A potted relay needs its top window closed for good, with an indicator lamp visible through the closure. It is pressed in from above without tools.

Datum: centre of the ledge it lies on; mm.

- Recess above the ledge: 42.3 x 29.3, 1.4 deep. Nothing may stand above it.
- Opening through the ledge: 40 x 27.
- Four ridges to catch under, at x ±13, each 6 wide. Their faces are at y ±13.5, their undersides 5.1 below datum.
- Cured resin: surface 7.6 below datum.
- Lamp: at (11, -7.5), top 5.3 below datum.
- A white label, 42 x 29 and 0.15 thick, covers the top. It has a 4.5 hole over the lamp.

The plastic must be V-0. The yearly number is 200,000.

Clear polycarbonate V-0 lets the lamp through and bears the bending of a snap fit. The lid is injection moulded.

The plate is 42 x 29 x 1.2 mm, so with its label it fills 1.35 of the 1.4 mm recess. Over the lamp a 4.3 mm dot stands 0.15 mm high, flush with the label.

Four hooks, 4 mm wide and 1.1 thick, reach 6.4 mm down and end 1.2 mm above the resin. Each barb catches about 0.3 mm under its ridge. To pass the ledge it bends 0.36 mm: 1.5 x 1.1 x 0.36 / 5.2² = 2.2% strain, which polycarbonate bears for a single fitting. The inner roots are rounded to 0.5 mm and the tips have a lead-in.

Gaps in the plate's edge above the barbs let blades of the mould form them without slides. The label hides the gaps.

The part in FreeCAD (millimetres):

```python
"""Lid. Clear and unpierced: the label covers all of it but the lamp's dot, which stands flush with the label."""

import math

import FreeCAD as App
import Part
from FreeCAD import Vector

ROOT_R = 0.5
HOUSING_H = 21.5
WALL = 1.5
DRAFT = 0.5
PLAY = 0.1
EDGE_R = 0.4
WINDOW_L = 27
RIDGE_Z = 15
LID_W = 42
LID_L = 29
LID_T = 1.2
LABEL_T = 0.15
RECESS = 1.4
LAMP_AT, LAMP_WINDOW_D = (11, -7.5), 4.5
HOOK_PITCH, HOOK_W, HOOK_T, BARB, BARB_H, LEAD_IN = 26, 4, 1.1, 0.5, 1.2, 1
LID_Z = HOUSING_H - RECESS
HOOK_Y = (WINDOW_L - 2 * PLAY - HOOK_T + BARB) / 2
HOOK_H = LID_Z - RIDGE_Z + PLAY + BARB_H


def hanging(x, y, z, width, length, height):
    """A block that hangs from a level, drafted downward."""
    inset = height * math.tan(math.radians(DRAFT))
    block = Part.makeWedge(
        -width / 2, 0, -length / 2, -length / 2 + inset, -width / 2 + inset,
        width / 2, height, length / 2, length / 2 - inset, width / 2 - inset,
    )
    block.Placement = App.Placement(Vector(x, y, z), App.Rotation(Vector(1, 0, 0), -90))
    return block


def hook_windows():
    """Gaps in the lid's edge over the barbs; the label covers them."""
    gap_y = (WINDOW_L - 2 * PLAY + 2 * WALL) / 2
    return [
        hanging(x, y, LID_T, HOOK_W + 2 * BARB, 2 * WALL, LID_T + LID_Z - RIDGE_Z + PLAY)
        for x in (-HOOK_PITCH / 2, HOOK_PITCH / 2)
        for y in (-gap_y, gap_y)
    ]


def lead_ins():
    """What the slopes at the hooks' tips take off, on both sides."""
    draft = math.radians(DRAFT)
    tip_y = HOOK_Y + (HOOK_T + BARB) / 2 - HOOK_H * math.tan(draft)
    x = -LID_W / 2
    start = Vector(x, tip_y - BARB, -HOOK_H)
    end = Vector(x, tip_y + LEAD_IN * math.sin(draft), -HOOK_H + LEAD_IN * math.cos(draft))
    low = start + (start - end)
    high = end + (end - start)
    profile = Part.makePolygon([low, Vector(x, high.y, low.z), high, low])
    wedge = Part.Face(profile).extrude(Vector(LID_W, 0, 0))
    return [wedge, wedge.mirror(Vector(0, 0, 0), Vector(0, 1, 0))]


lid = Part.makeBox(LID_W, LID_L, LID_T, Vector(-LID_W / 2, -LID_L / 2, 0))
corners = [e for e in lid.Edges if abs(e.Length - LID_T) < 1e-4]
lid = lid.makeFillet(EDGE_R, corners)

lamp = Part.makeCylinder(LAMP_WINDOW_D / 2 - PLAY, LABEL_T, Vector(*LAMP_AT, LID_T))
hooks = [
    hanging(x, y, 0, HOOK_W, HOOK_T + BARB, HOOK_H)
    for x in (-HOOK_PITCH / 2, HOOK_PITCH / 2)
    for y in (-HOOK_Y, HOOK_Y)
]
lid = lid.multiFuse([lamp] + hooks).removeSplitter()

root_y = HOOK_Y - (HOOK_T + BARB) / 2
roots = [
    e for e in lid.Edges
    if abs(e.CenterOfMass.z) < 1e-4 and abs(abs(e.CenterOfMass.y) - root_y) < 1e-4
]
lid = lid.makeFillet(ROOT_R, roots)

for tool in lead_ins() + hook_windows():
    lid = lid.cut(tool)

result = lid.removeSplitter()
Part.show(result)
```
